Three of these guide a robot's floating bumper, and each is held down on the base plate by a shoulder screw with an 8 mm shoulder, 50 mm long. The bumper's carrier is a 10 mm plastic plate whose underside runs 34 mm above the base; a 5 mm washer under the screw's head keeps it from lifting. At the front guide the carrier has a slot 14.4 mm wide, in which it slides 15 mm, and the guide ends that travel both ways. At the two rear guides its edge stands 16 mm from the screw's axis and moves up to 9 mm nearer or farther as the bumper swivels. A 400 N kick at the bumper's top edge puts about 300 N on one guide. It must slide without grease in dust. 600 a year.

Sliding dry against plastic, in dust and without grease, points to acetal, turned from rod in one piece. A foot 34 mm high carries the plate. A neck of 14 mm runs in the slot and stands 11 mm above the foot, so the 10 mm plate has 1 mm of play and the washer never clamps it. Foot, neck and washer add up to the screw's 50 mm.

The foot's diameter follows from the slot. At the end of the travel the slot reaches 15 + 7.2 = 22.2 mm from the axis, so a 40 mm foot would leave the plate without support there. At 60 mm there are still 7.8 mm of land. At the rear guides the foot reaches 30 mm, past the plate's edge even when that has moved out to 25 mm. The 8.2 mm bore fits the screw's shoulder, and the sliding edges are chamfered by 0.5 mm.

The model, in CadQuery:

```python
"""Bumper spacer."""

import cadquery as cq

CARRIER_Z = 74
CARRIER_T = 10
GUIDE_D = 60
GUIDE_NECK = 14
GUIDE_GAP = CARRIER_T + 1
GUIDE_BORE = 8.2
BASE_Z = 25
BASE_T = 15
BASE_TOP = BASE_Z + BASE_T
SPACER_H = CARRIER_Z - BASE_TOP

spacer = (  # the carrier glides on it
    cq.Workplane("XY")
    .circle(GUIDE_D / 2)
    .extrude(SPACER_H)
    .edges("%CIRCLE")
    .chamfer(0.5)
    .faces(">Z")
    .workplane()
    .circle(GUIDE_NECK / 2)
    .extrude(GUIDE_GAP)
    .faces(">Z")
    .edges()
    .chamfer(0.5)
    .faces(">Z")
    .workplane()
    .hole(GUIDE_BORE)
)

result = spacer
```
